At the tip of a drone's square arm, this part closes the tube and holds a metal sleeve in place under the motor. The tube has an 18 x 18 mm bore and 1 mm walls, and ends 15 mm outboard of the motor's axis, the datum here. The sleeve lies on that axis: 18 mm long, 10 mm in diameter, with a head 12.4 mm across and 2 mm high at the end away from the motor. It must touch both walls, since it takes the screws' clamp. Four M3 screws pass at 45° on circles of 16 to 19 mm. The motor-side wall has a notch 4 mm wide and 3 mm deep at the tube's end, and a cross slot 3.2 mm wide centred 25 mm inboard. A cable grommet begins 29 mm inboard. The part sees weather and vibration, and 1,200 are made a year.

It carries no clamp load, and 1,200 a year justify a mould, so it is PA6-GF30, pulled along the motor's axis. The core is 17.5 mm square and stands 0.25 mm clear all round, so only the sleeve touches the two walls.

The sleeve presses into a 9.95 mm bore that is straight for 5 mm under its head and drafted beyond. Its head stops on a shoulder that leaves its foot 0.25 mm proud. Four 3.6 mm notches clear the screws.

A 1.5 mm flange covers the tube's end, and a key in the notch lets the plug home one way only. A finger 5 mm wide and 1.2 mm thick snaps a 0.8 mm barb into the cross slot. Bending it in strains the root by about 1.5 x 1.2 x 0.8 / 13.3² = 0.8%. The barb keeps 0.4 mm of play, so the flange can always seat.

CAD program (FreeCAD, mm):

```python
"""End plug."""

from math import cos, radians, sin, tan

import FreeCAD as App
import Part
from FreeCAD import Vector

TUBE = 20  # the arm's square tube, across its outside
ARM_WALL = 1
MOTOR_END = 15  # motor centre to the tube's end
MOTOR_CIRCLES = (16, 19)  # M3 motor seat, for bolt circles of 16 to 19
MOTOR_SLOT_ANGLES = (45, 135, 225, 315)
SLEEVE_L = TUBE - 2 * ARM_WALL  # faced to the bore of each batch of tube, half at each end
SLEEVE_D = 10
SLEEVE_HEAD_H = 2
PLUG_FLANGE = 1.5
PLUG_PLAY = 0.25  # all round in the tube's raw bore; only the sleeve touches the two walls
PLUG_CORE, PLUG_BACK = SLEEVE_L - 2 * PLUG_PLAY, 8.5  # its section, and its reach past the motor centre
PLUG_BORE, PLUG_SEAT, PLUG_RECESS = SLEEVE_D - 0.05, 5, 14  # a press fit for the sleeve, and room for its head
PLUG_SHOULDER = SLEEVE_L - SLEEVE_HEAD_H - PLUG_PLAY  # the sleeve's head stops here, with its foot proud of the plug
PLUG_NOTCH_W, PLUG_LEAD = 3.6, 0.5
KEY_W, KEY_L, KEY_H, KEY_PLAY = 4, 3, 0.9, 0.3  # a notch in the motor-side wall lets the plug home one way only
FINGER_W, FINGER_T, FINGER_TIP, FINGER_GAP = 5, 1.2, 2.5, 0.2  # springy, clear of the motor-side wall
CATCH_BACK, CATCH_W = 25, 3.2  # a slot across the wall, behind the motor centre; a pin through it frees the plug
BARB_L, BARB_H, BARB_LAND = 2.9, 0.8, 0.5  # its height is what enters the wall
BARB_PLAY = 0.4  # to the slot's edge, with the flange home on the sawn end
WALL, RIB, DRAFT = 2, 1.2, 1
FLOOR_R = 0.5


def outline(half, inset, z):
    """A closed wire, symmetric about the x axis, of arcs joined by tangent lines.

    half lists the arcs with y > 0, anticlockwise: centre x, centre y, radius (negative if hollow),
    and the directions of the outward normal at the start and the end.
    """
    arcs = half + [(x, -y, r, -end, -start) for x, y, r, start, end in reversed(half)]
    points = []
    for x, y, r, start, end in arcs:
        angles = [radians(a) for a in (start, (start + end) / 2, end)]
        points.append([Vector(x + (r - inset) * cos(a), y + (r - inset) * sin(a), z) for a in angles])
    edges = []
    for i, arc in enumerate(points):
        edges.append(Part.Arc(*arc).toShape())
        edges.append(Part.LineSegment(arc[2], points(i + 1) if callable(points) else points[(i + 1) % len(points)][0]).toShape())
    return Part.Wire(edges)


def drafted(half, z, height, draft):
    """A solid from the outline at z, narrowing over its height."""
    inset = abs(height) * tan(radians(draft))
    return Part.makeLoft([outline(half, 0, z), outline(half, inset, z + height)], True, True)


def rectangle(x1, x2, y, z):
    return Part.makePolygon([Vector(x1, -y, z), Vector(x2, -y, z), Vector(x2, y, z), Vector(x1, y, z), Vector(x1, -y, z)])


def side_prism(points, width):
    """A profile of (x, z) points, extruded to both sides of the XZ plane."""
    corners = [Vector(x, -width / 2, z) for x, z in points]
    return Part.Face(Part.makePolygon(corners + corners[:1])).extrude(Vector(0, width, 0))


def plug_body():
    """The outside of the plug, about the motor's axis; z = 0 is the core's face toward the motor-side wall."""
    notch_r, front = MOTOR_CIRCLES[0] / 2, MOTOR_END + PLUG_FLANGE / 2
    near, far, wide = PLUG_RECESS / 2 + RIB, MOTOR_END - PLUG_LEAD, PLUG_CORE / 2 - WALL
    diagonal = sin(radians(MOTOR_SLOT_ANGLES[0]))
    shoulder = (PLUG_NOTCH_W / 2 + WALL) / diagonal

    # Core, notched for the four motor screws, with a lead-in
    r, notch = PLUG_LEAD, notch_r * diagonal
    side, back = PLUG_CORE / 2 - r, PLUG_BACK - r
    mouth = (PLUG_NOTCH_W / 2 + r) / diagonal
    plan = [
        (front - r, side, r, 0, 90),  # inside the flange
        (side + mouth, side, r, 90, 135),
        (notch, notch, -PLUG_NOTCH_W / 2, 135, -45),
        (side - mouth, side, r, -45, 90),
        (mouth - side, side, r, 90, 225),
        (-notch, notch, -PLUG_NOTCH_W / 2, 225, 45),
        (-back, back - mouth, r, 45, 180),
    ]
    body = drafted(plan, 0, PLUG_CORE, DRAFT / 2)
    x, z = -PLUG_BACK, PLUG_CORE - 2 * PLUG_LEAD
    body = body.cut(side_prism([(x - 1, z - 1), (x + 2, z + 2), (x - 1, z + 2)], TUBE))

    # Recess for the sleeve's head, and a cell behind the flange
    depth = PLUG_CORE - PLUG_SHOULDER
    recess = Part.makeCone(
        PLUG_RECESS / 2 - depth * tan(radians(DRAFT)), PLUG_RECESS / 2, depth, Vector(0, 0, PLUG_SHOULDER)
    )
    slant = shoulder + FLOOR_R / diagonal
    hollow = [
        (far - FLOOR_R, wide - FLOOR_R, FLOOR_R, 0, 90),
        (wide - FLOOR_R + slant, wide - FLOOR_R, FLOOR_R, 90, 135),
        (near + FLOOR_R, near + FLOOR_R - slant, FLOOR_R, 135, 180),
    ]
    body = body.cut(recess).cut(drafted(hollow, PLUG_CORE, WALL - PLUG_CORE, DRAFT / 2))

    # Flange
    height = TUBE - ARM_WALL - PLUG_PLAY
    inset = height * tan(radians(DRAFT / 2))
    outer = MOTOR_END + PLUG_FLANGE
    flange = Part.makeLoft(
        [
            rectangle(MOTOR_END, outer, TUBE / 2, 0),
            rectangle(MOTOR_END + inset, outer - inset, TUBE / 2 - inset, height),
        ],
        True,
        True,
    )
    drop = ARM_WALL + PLUG_PLAY
    lip = Part.makeBox(PLUG_FLANGE, TUBE, drop, Vector(MOTOR_END, -TUBE / 2, -drop))
    body = body.fuse(flange).fuse(lip)

    # Finger, blended into the core
    tip, root, top = -CATCH_BACK - FINGER_TIP, -PLUG_BACK + PLUG_LEAD, FINGER_GAP + FINGER_T
    finger = side_prism([(tip, 0), (root, 0), (root, top + WALL), (root - WALL, top), (tip, top)], FINGER_W)
    bend = Vector(root - WALL, 0, top)
    finger = finger.makeFillet(WALL, [e for e in finger.Edges if e.CenterOfMass.distanceToPoint(bend) < 1e-3])
    return body.fuse(finger).removeSplitter()


body = plug_body()

# The sleeve's seat is straight under its head, and drafted beyond
plug = body.cut(Part.makeCylinder(PLUG_BORE / 2, TUBE + 2, Vector(0, 0, -1)))
relief = PLUG_SHOULDER - PLUG_SEAT
plug = plug.cut(Part.makeCone(PLUG_BORE / 2 + relief * tan(radians(DRAFT / 2)), PLUG_BORE / 2, relief))

key_r, key_h = (KEY_W - KEY_PLAY) / 2, KEY_H + PLUG_PLAY
key_x = MOTOR_END - (KEY_L - KEY_PLAY / 2) + key_r
key = Part.makeCylinder(key_r, key_h, Vector(key_x, 0, -key_h)).common(
    Part.makeBox(key_r + 1, TUBE, key_h, Vector(key_x - key_r - 1, -TUBE / 2, -key_h))
)
key = key.fuse(Part.makeBox(MOTOR_END - key_x, 2 * key_r, key_h, Vector(key_x, -key_r, -key_h)))
plug = plug.fuse(key.removeSplitter())

# The finger stands off the wall; its barb is ramped on the leading side and square on the other
plug = plug.cut(Part.makeBox(CATCH_BACK, TUBE, FINGER_GAP, Vector(-PLUG_BACK - CATCH_BACK, -TUBE / 2, 0)))
catch, crest = -CATCH_BACK + CATCH_W / 2 - BARB_PLAY, -BARB_H - PLUG_PLAY
barb = side_prism(
    [(catch - BARB_L, FINGER_GAP), (catch - BARB_LAND, crest), (catch, crest), (catch, FINGER_GAP)], FINGER_W
)

result = plug.fuse(barb).removeSplitter()
Part.show(result)
```
